Cover for the ratchet, pawl and solenoid on the outside of a suit's right-hand winch, to keep fingers and clothing out. 200 a year.

Datum: the winch axis on the boom plate's outer face; x rearward, y up, heights outward.

- M3 threads in the 4 mm plate at (±35.1, 20.3) and (0, -40.5), for screws 10 mm long.
- A 36 mm hub turns through the cover. An 88 mm disc turns with it, its underside at height 16.5.
- Inside: a 46 mm ratchet; a pawl pivot at (-31, 4), 11.1 high; a solenoid 11 mm high, x -56 to -44, y -38 to -16; its plunger, 7 mm across, which rises from it to y 7 and holds the pawl's tail at (-50, 4); four screw heads on the plate at (±20, ±34.6), 7.6 mm across and 2.2 high; and a cable entry 7.5 mm across at (-56, -49).
- The pawl's release lever, at heights 4 to 7, hangs straight down from the pivot, 74 mm long, and swings 10° rearward. Its end must stay in reach.
- It takes knocks against racking.

At 200 a year, a shell with bosses and a side slot doesn't repay a mould, so it is printed from PA12 powder, which is tough enough for knocks, and dyed black.

The cover is 15 mm high, 1.5 mm below the turning disc. With a 1.6 mm roof it leaves 13.4 mm inside, enough for the 11.1 mm pivot. The outline is a 96 mm circle drawn out forward and down over the solenoid and its cable. A 37.5 mm hole clears the hub by 0.75 mm all round.

Three 12 mm bosses stand on the plate. Their screw heads sit in counterbores 6.5 mm above it, so a 10 mm screw reaches 3.5 mm into the thread and no head comes near the disc.

The lever leaves by a slot in the lower wall. It spans 15° for a swing of 10°, the rest being the lever's width and play, and is 7.6 mm high, so little of the inside is exposed.

The model, in build123d:

```python
"""Right ratchet cover. x and y are the brief's; it is the left cover mirrored, so its heights run toward -z."""

from functools import cache
from math import acos, atan2, cos, degrees, hypot, radians, sin
from build123d import *

CLEAR = {2: 2.4, 2.5: 2.7, 3: 3.4, 4: 4.5, 5: 5.5}
WALL = 1.6
SPOOL_AT = (285, 257)
SPOOL_HUB_D = 36
RATCHET_COVER_D = 96
RATCHET_COVER_H = 15
RATCHET_T = 3
RATCHET_LIFT = 4
PAWL_PIVOT = (-19, 25)
PAWL_CLOCK = 45
PAWL_TAIL = 19
PAWL_LIFT = 10
LEVER_L = 74
RATCHET_COVER_SCREWS, RATCHET_COVER_SCREW_R, RATCHET_COVER_SEAT = (30, 150, 270), 40.5, 6.5


def polar(radius, angle, centre=(0, 0)):
    return centre[0] + radius * cos(radians(angle)), centre[1] + radius * sin(radians(angle))


def level(z, way=1):
    """A plane across the z axis that looks up or down."""
    return Plane((0, 0, z), x_dir=(1, 0, 0), z_dir=(0, 0, way))


def posts(points, diameter, z0, z1, mode=Mode.ADD):
    with BuildSketch(level(z0)) as rounds:
        with Locations(points):
            Circle(diameter / 2)
    extrude(rounds.sketch, z1 - z0, mode=mode)


def drill(face, points, diameter, depth):
    """Holes from a face into the piece that is being built."""
    with BuildSketch(face) as rounds:
        with Locations(points):
            Circle(diameter / 2)
    extrude(rounds.sketch, -depth, mode=Mode.SUBTRACT)


def link(a, radius_a, b, radius_b):
    """Two circles and the tangents between them."""
    heading = degrees(atan2(b[1] - a[1], b[0] - a[0]))
    spread = degrees(acos((radius_a - radius_b) / hypot(b[0] - a[0], b[1] - a[1])))
    with BuildSketch() as shape:
        with BuildLine():
            first = ThreePointArc(*(polar(radius_a, heading + t, a) for t in (spread, 180, -spread)))
            second = ThreePointArc(*(polar(radius_b, heading + t, b) for t in (-spread, 0, spread)))
            Line(first @ 1, second @ 0)
            Line(second @ 1, first @ 0)
        make_face()
    return shape.sketch


def mirrored(original, about):
    with BuildPart() as piece:
        add(original)
        mirror(about=about, mode=Mode.REPLACE)
    return piece.part


def sector(diameters, first, last):
    """A part of a ring, between two angles."""
    with BuildSketch() as shape:
        with BuildLine():
            inner, outer = [ThreePointArc([polar(d / 2, a) for a in (first, (first + last) / 2, last)]) for d in diameters]
            Line(inner @ 0, outer @ 0)
            Line(inner @ 1, outer @ 1)
        make_face()
    return shape.sketch


PIVOT_AT = polar(hypot(*PAWL_PIVOT), degrees(atan2(PAWL_PIVOT[1], PAWL_PIVOT[0])) + PAWL_CLOCK, SPOOL_AT)
PLUNGER_AT = (PIVOT_AT[0] - PAWL_TAIL, PIVOT_AT[1])
RATCHET_COVER_HOLES = [polar(RATCHET_COVER_SCREW_R, a) for a in RATCHET_COVER_SCREWS]


def ratchet_cover_outline(inset):
    front = PLUNGER_AT[0] - SPOOL_AT[0] - 4
    with BuildSketch() as shape:
        for height in (4, -48):
            add(link((0, 0), RATCHET_COVER_D / 2 - inset, (front, height), 11 - inset))
        with Locations((front, -22)):
            Rectangle(22 - 2 * inset, 52)
    return shape.sketch


@cache
def make_left_ratchet_cover():
    with BuildPart() as piece:
        extrude(ratchet_cover_outline(0), RATCHET_COVER_H, dir=(0, 0, 1))
        chamfer(piece.edges().group_by(Axis.Z)[-1], 1)
        extrude(ratchet_cover_outline(WALL), RATCHET_COVER_H - WALL, dir=(0, 0, 1), mode=Mode.SUBTRACT)
        posts(RATCHET_COVER_HOLES, 12, 0, RATCHET_COVER_H - 1)
        with BuildSketch():  # the way of the pawl's lever
            with Locations(Vector(PIVOT_AT) - Vector(SPOOL_AT)):
                add(sector((LEVER_L, 2 * LEVER_L), -92.5, PAWL_LIFT - 87.5))
        extrude(amount=RATCHET_LIFT + RATCHET_T + 0.6, mode=Mode.SUBTRACT)
        top = level(RATCHET_COVER_H)
        drill(top, [(0, 0)], SPOOL_HUB_D + 1.5, WALL)
        drill(top, RATCHET_COVER_HOLES, CLEAR[3], RATCHET_COVER_H)
        drill(top, RATCHET_COVER_HOLES, 6.5, RATCHET_COVER_H - RATCHET_COVER_SEAT)
    return piece.part


@cache
def make_right_ratchet_cover():
    return mirrored(make_left_ratchet_cover(), Plane.XY)


result = make_right_ratchet_cover()
```
